A robot's forearm has a motor and a stepped metal channel in its core. This cover hides the front half of it, and a second copy hides the rear. Heights are from the wrist axis, radii from the forearm's axis.

- Below: the wrist's cover, Ø71, ends at 46.5 and moves with this one.
- Above: the elbow's cover, Ø71, starts at 124.5. The forearm twists ±90° against it, and they mustn't rub.
- Both covers' ends are slightly squared: 71 across, but out to radius 36.1 at the diagonals.
- The channel lies on the forearm's left side, and its corners reach out to radius 33.5.
- Fixing: one M3 thread for each half, straight ahead (or behind), at height 105 on a face at radius 26.
- It must come off with hand and elbow in place.
- 160 a year, visible.

Room is tight between the channel and the neighbours' surface: 33.5 to 35.5. An outside of Ø71 keeps the forearm flush, but for a step of up to 0.6 at the neighbours' diagonals, and a wall of 1.8 puts the inside at 33.7, just clear of the channel's corners. A 2 mm wall would touch them.

So close a fit also helps. With a single screw a half cylinder could rock; on the left the corners, 0.2 away, keep it from being pushed in.

The band runs from 46.5 to 123.5. So each half stands on the wrist's cover, and the gap for the twist, at the top, is 1.

With a gap of 0.5 at each end instead, only the screw's grip would keep a half from swinging about it. If its lower end were knocked to the left, nothing would stop it until, at 0.8°, the 0.5 was used up and it rubbed on the elbow's cover. Standing on the wrist's cover, it can be lifted by a knock only by the 0.2 of play in its screw hole. Tilted on one lower corner, it rises by 0.4 at the opposite upper one, which leaves 0.6 of the 1 at the top.

The screw sits in a boss of Ø9 that reaches in to the face at radius 26. Its head is sunk in a 6.2 mm hole, with 2.3 of material under it. Each half pulls straight off once its screw is out.

PA12 from the powder printer, painted: no tool to pay for, and front and rear are the same piece.

The part in build123d (millimetres):

```python
"""Forearm band. One of two equal halves."""

from collections import namedtuple
from functools import cache
from build123d import *

FRONT = 1
X = Vector(1, 0, 0)
Z = Vector(0, 0, 1)
SUB, CUT_TO = Mode.SUBTRACT, Mode.INTERSECT
Thread = namedtuple("Thread", "pitch clear head high key sink")
METRIC = {2: Thread(0.4, 2.4, 3.8, 2, 1.5, 4.4), 2.5: Thread(0.45, 2.9, 4.5, 2.5, 2, 5), 3: Thread(0.5, 3.4, 5.5, 3, 2.5, 6), 4: Thread(0.7, 4.5, 7, 4, 3, 7.5),
          5: Thread(0.8, 5.5, 8.5, 5, 4, 9.5), 6: Thread(1, 6.6, 10, 6, 5, 11), 8: Thread(1.25, 9, 13, 8, 6, 15)}


def rod(at, way, d, length):
    """A cylinder from a point, for a boss or a hole."""
    return Solid.make_cylinder(d / 2, length, Plane(origin=at, z_dir=way))


def facing(at, z_dir, x_dir=None):
    return Plane(origin=at, z_dir=z_dir, x_dir=x_dir).location


FOREARM = 194
Drive = namedtuple("Drive", "gear od circle bolt bolts bolt_length flange out_circle out_bolt out_bolts race reducer eye stator stack winding gap rotor_bore shaft bearing bore tube brake brake_circle board cam grub")
DRIVE = {
    25: Drive(25, 88, 79, 4, 12, 40, 62, 48, 5, 8, 12, 28, 10, 70, 18, 5, 51, 40, 25, 32, 21, 19, 50, 39, 68, 5, 3),
    20: Drive(20, 74, 67, 3, 12, 45, 52, 40, 4, 6, 9.5, 36.5, 8, 60, 10, 4, 43, 33, 20, 27, 16, 14, 44, 36, 68, 5, 3),
    17: Drive(17, 62, 56, 3, 6, 30, 42, 32, 4, 6, 9.5, 21, 6, 50, 10, 3, 35, 26, 15, 21, 11.5, 10, 36, 29, 47, 5, 2),
    14: Drive(14, 52, 46, 3, 4, 25, 34, 26, 3, 4, 8, 18, 6, 40, 10, 3, 26, 17, 12, 18, 9, 8, 0, 0, 47, 4, 2),
}
LONG = "25 long"  # the knee's: a full-length cup and a longer motor, between the same shield and rear end
DRIVE[LONG] = DRIVE[25]._replace(bolt_length=55, reducer=42, stack=25)
PILOT = 1.5  # depth of the recesses that centre a link on the flange and the shield in the reducer
END_PLAY = 0.5  # ahead of the shield, and of the front bearing in it: the case screws clamp only the eye, and only the rear bearing locates the shaft
RACE, LIP = 4, 0.8  # width of the 67-series bearings, which are sealed, and of the shoulders behind them
BOARD = 1.6
CHIP = 0.9
READ_GAP = 0.3
BOARD_BOSS = (5, 0.4)  # diameter and height of the three bosses that are the board's hard seat; the pad round them is squeezed by a fifth
COVER_WALL = 1.5
COVER_ROOM = 3
Levels = namedtuple("Levels", "race tip recess back front mouth stack stack_end floor well rings rear board top end")


@cache
def levels(size):
    """Heights of a drive's faces, from the output down."""
    d = DRIVE[size]
    recess, mouth = PILOT - d.reducer, -d.reducer - d.eye
    stack = mouth - 2
    floor = stack - d.stack - (8 if d.brake else 4)
    board = floor - 8
    rear = board + BOARD_BOSS[1]
    return Levels(-d.race, min(recess + 9.5, -d.race - 2), recess, -d.reducer, recess - 2 * END_PLAY - LIP, mouth, stack, stack - d.stack, floor, floor - RACE - LIP, board + CHIP + READ_GAP,
                  rear, board, board - BOARD, board - BOARD - COVER_ROOM - COVER_WALL)


FIX = 3
FIX_FLOOR = 2.3
FIX_BOSS = 9
FIX_SINK = 6.2


def on_eye(size, frame, angles):
    """Places for covers' screws round an eye, between its bolts: each a point and the way out."""
    z = levels(size)
    return [fix_on(frame, DRIVE[size].od / 2, angle, (z.back + z.mouth) / 2) for angle in angles]


def fix_on(frame, radius, angle, z):
    spot = Plane(frame * Rot(Z=angle) * Pos(radius, 0, z))
    return spot.origin, spot.x_dir


def hollow(outer, room, fixes=(), solid=()):
    """Adds a cover: the outer body less its room. Each fix (a point on the frame, and the way out) is a boss with a sunk screw; solid is what else stays in the room."""
    bosses = [rod(at, out, FIX_BOSS, 130) for at, out in fixes] + list(solid)
    add(outer)
    add(room.cut(*bosses) if bosses else room, mode=SUB)
    sink_fixes(fixes)


def sink_fixes(fixes):
    if fixes:
        add([rod(Vector(at) - out, out, METRIC[FIX].clear, 5) for at, out in fixes], mode=SUB)
        add([rod(Vector(at) + out * FIX_FLOOR, out, FIX_SINK, 130) for at, out in fixes], mode=SUB)


def half_of(shell, across, s, at=0):
    """The part of a cover on one side of its parting plane."""
    with BuildPart() as half:
        add(shell)
        add(rod(across * at, across * s, 2000, 1000), mode=CUT_TO)
    return half.part


BAND, BAND_D = (-70.5, -147.5), 71  # the dark band, from the elbow; it stands on the wrist's cover, which keeps it from swinging about its screw
FORE_OUT = -68
FORE_DRIVE = facing((0, 0, FOREARM + FORE_OUT), Z, X)
BAND_SCREWS = on_eye(14, FORE_DRIVE, (0, 180))

low, high = (FOREARM + z for z in BAND[::-1])
with BuildPart() as band:
    hollow(rod((0, 0, low), Z, BAND_D, high - low), rod((0, 0, low), Z, BAND_D - 3.6, high - low), BAND_SCREWS)

result = half_of(band.part, X, FRONT)
```
